Under the nose of a small quadcopter hangs a camera head that tilts from level to straight down. This part is the upper half of its bracket; a lower half closes it at the tilt axis. 100,000 a year.

Datum: tilt axis through y = z = 0, x to the craft's left, y aft, z up; mm.
- Deck: underside z = 18.9, 1.1 thick. Screw holes (±8, 19), locating holes 1.95 in diameter at (±11.2, 15.4), lead opening 7 x 4 at (0, 16.2).
- Head: collars 11.8 in diameter out to x = ±12, then trunnions of 10 to ±14.3. It sweeps 11.5 behind the axis.
- The tilt servo rides in the head. Its horn points aft on the left, x 14.7 to 15.7, with a tip 3 wide at y = 8.5, and needs a hold against 7 mN·m.
- Leads leave through the right trunnion: one goes up through the deck, and a 4.8 flex goes aft at z = 0.
- The lower half's 1.4 x 5 screws come up at (±8, 19).

Splitting the bracket through the tilt axis lets the finished head be laid straight in, with its trunnions whole. It also leaves every face of this half open to a straight draw, so it is an ABS moulding with 1.1 mm walls.

A half barrel on each side, 12.6 mm outside with a 10.2 mm seat, holds a trunnion. Hollow fork arms run aft from the barrels to a block that starts 12.2 mm behind the axis, clear of the head's sweep, and rises to the deck. The leads lie inside the fork; a slot in the block's top and a notch in its back let them out.

The servo's torque at the horn's tip is 7 mN·m / 8.5 mm = 0.8 N. A single web in the left fork takes it from above, with 0.025 mm of gap.

Two 1.8 mm pegs with tapered ends find the deck's holes. Beside them, two bosses have pilots at both ends, so one pair of columns takes the deck's screws and the lower half's.

CAD program (CadQuery, mm):

```python
"""Camera yoke."""

from math import radians, tan
import cadquery as cq

WALL = 1.1
DRAFT = 1.0
BORE_DRAFT = 0.6
RIB = 1.4
PILOT_D = 1.1
PILOT_DEEP = 4.6
BOSS_D = 3.0
DECK_Z = 36.6
TILT_Z = 17.7
TRUNNION_D = 10
HORN_LEN = 8.5
HORN_TIP_D = 3
HORN_PLAY = 0.05
RIBBON_W = 4.8  # 15-way camera flex
BARREL_D, BARREL_XS, FORK_X, FORK_UP, BAR_YS = 12.6, (12.2, 19.9), 19.2, 5, (12.2, 18)  # the barrels part through the tilt axis
MOUNT_HALF_W, MOUNT_BACK, MOUNT_SCREW, MOUNT_PEG, LEAD_HOLE = 14, 24.2, (8, 19), (11.2, 15.4, 1.8), (16.2, 7, 4)  # peg: x, y, diameter; hole: y, length, width

top = DECK_Z - TILT_Z
barrel_x = sum(BARREL_XS) / 2


def pairs(x, y):
    return [(x, y), (-x, y)]


def yoke_body(inset):
    """The upper half of the yoke: barrels, fork and mounting block."""
    x0, x1 = BARREL_XS
    inner, outer = x0 + inset, FORK_X - inset
    front, back = BAR_YS[0] + inset, BAR_YS[1] - inset
    bend_x, bend_y = FORK_X - 4, BAR_YS[1] - 4
    fork = (
        cq.Workplane("XY")
        .moveTo(inner, front)
        .lineTo(inner, inset)
        .lineTo(outer, inset)
        .lineTo(outer, bend_y)
        .tangentArcPoint((bend_x, back), relative=False)
        .lineTo(-bend_x, back)
        .tangentArcPoint((-outer, bend_y), relative=False)
        .lineTo(-outer, inset)
        .lineTo(-inner, inset)
        .lineTo(-inner, front)
        .close()
        .extrude(FORK_UP - inset, taper=2)
    )
    block = (
        cq.Workplane("XY")
        .center(0, (BAR_YS[0] + MOUNT_BACK) / 2)
        .rect(2 * MOUNT_HALF_W - 4, MOUNT_BACK - BAR_YS[0] - 4)
        .offset2D(2 - inset - 0.05)
        .extrude(top - inset, taper=1.5)
    )
    barrels = (
        cq.Workplane("XY")
        .pushPoints(pairs(barrel_x, 0))
        .rect(x1 - x0 - 2 * inset, 20 - 2 * inset)
        .extrude(8, taper=DRAFT)
        .intersect(cq.Workplane("YZ").circle(BARREL_D / 2 - inset).extrude(30, both=True))
    )
    return fork.union(block).union(barrels)


trunnion_seats = cq.Workplane("YZ").circle((TRUNNION_D + 0.2) / 2).extrude(BARREL_XS[0] + 2, both=True)
yoke_notch = (
    cq.Workplane("XY")
    .box(RIBBON_W + 1.8, 12, 2.4)
    .edges("|Y")
    .fillet(0.8)
    .translate((0, MOUNT_BACK + 4, 0))
)
part = yoke_body(0).cut(yoke_body(WALL)).cut(trunnion_seats).cut(yoke_notch)

# a web in the left fork bears on the tip of the servo's horn, which is free to slide along it
web_z = (HORN_TIP_D + HORN_PLAY) / 2
web_half = RIB / 2 - (8 - web_z) * tan(radians(BORE_DRAFT))
web = (
    cq.Workplane("YZ", origin=(barrel_x - 5, HORN_LEN, 0))
    .polyline([(-web_half, web_z), (web_half, web_z), (RIB / 2, 8), (-RIB / 2, 8)])
    .close()
    .extrude(10)
)
part = part.union(yoke_body(WALL / 2).intersect(web))

boss_high = top - 0.5 + 0.7
boss_root = BOSS_D / 2 + boss_high * tan(radians(BORE_DRAFT))
for x, y in pairs(*MOUNT_SCREW):
    part = part.union(
        cq.Workplane(obj=cq.Solid.makeCone(BOSS_D / 2, boss_root, boss_high, cq.Vector(x, y, -0.7)))
    )
for z in (-0.7 - 0.1, top - PILOT_DEEP):
    part = part.cut(
        cq.Workplane("XY", origin=(0, 0, z))
        .pushPoints(pairs(*MOUNT_SCREW))
        .circle(PILOT_D / 2)
        .extrude(PILOT_DEEP + 0.1)
    )

peg_r = MOUNT_PEG[2] / 2
for x, y in pairs(*MOUNT_PEG[:2]):  # pegs that locate it in the deck
    peg = cq.Workplane("XY", origin=(x, y, top - 0.1)).circle(peg_r).extrude(WALL + 0.1)
    tip = cq.Solid.makeCone(peg_r, peg_r - 0.5 * tan(radians(35)), 0.5, cq.Vector(x, y, top + WALL))
    part = part.union(peg.union(cq.Workplane(obj=tip)))

lead_y, lead_long, lead_wide = LEAD_HOLE
lead_hole = (
    cq.Workplane("XY")
    .box(lead_long, lead_wide, 3)
    .edges("|Z")
    .fillet(lead_wide / 2 - 0.05)
    .translate((0, lead_y, top - 0.5))
)
result = part.cut(lead_hole)
```
